- Seals the door of a floor-care station's dust-bag chamber. The chamber works at 17 kPa below the room.
- Chamber mouth: 236 × 108 mm outside, corner radius 10, wall 2.5, so the opening is 231 × 103. A flat flange surrounds it.
- The closed door's flat inner face stands 3 mm in front of that flange; magnets set this gap.
- Two lips on the door enter the opening. Their outer faces are 102.4 mm apart, centred on its height.
- Room outside the mouth's wall: 7 mm at the sides, 5 mm above and below.
- The owner opens the door to change the bag; fine dust is about.
- 50,000 a year.

The door only has to close a 3 mm gap, evenly, with the light pull of magnets until suction helps. Soft closed-cell foam does that (open cells would let the air through), so I cut a flat frame from 4 mm sheet; the closed door squeezes it by a quarter.

The inner edge stands 1.5 mm back from the 231 × 103 opening all round, at 234 × 106. Flush with the opening it would be too close: the door's lips pass only 0.3 mm inside that, and die-cut foam laid by hand strays by more, so it could be caught and torn at a bag change. Set back, it leaves the lips 1.8 mm. Outward I let the frame run 3 mm past the chamber's wall, to 242 × 114. That gives a band 4 mm wide, still enough to glue to the flange, and stays within the room on every side.

A steel-rule die cuts the outline in one stroke. There are no holes or tabs, since the mouth's own edge shows where to lay it: an even 1.5 mm of the rim stays bare all round.

CAD program (OpenSCAD, mm):

```openscad
// Chamber gasket. It lies flat with its glued face at z = 0. x runs across the
// station from its centreline and y up from the floor, so the mouth's centre is
// at (18, 194).

$fn = 96;

PLATE = 2.5;
CHAMBER = [-100, 136, 140, 248];  // x0, x1, y0, y1
CHAMBER_R = 10;
THICKNESS = 4;
eps = 0.01;

// Rectangle from x0 to x1 and y0 to y1, with corners of radius r.
module rect(x0, x1, y0, y1, r) {
    offset(r = r)
        translate([x0 + r, y0 + r])
            square([x1 - x0 - 2 * r, y1 - y0 - 2 * r]);
}

// The chamber's outline, larger by the given amount all round.
module grown(by) {
    rect(CHAMBER[0] - by, CHAMBER[1] + by,
         CHAMBER[2] - by, CHAMBER[3] + by, CHAMBER_R + by);
}

difference() {
    linear_extrude(THICKNESS)
        grown(3);

    // the inner edge stands 1.5 back from the opening, clear of the door's lips
    translate([0, 0, -eps])
        linear_extrude(THICKNESS + 2 * eps)
            grown(1.5 - PLATE);
}
```
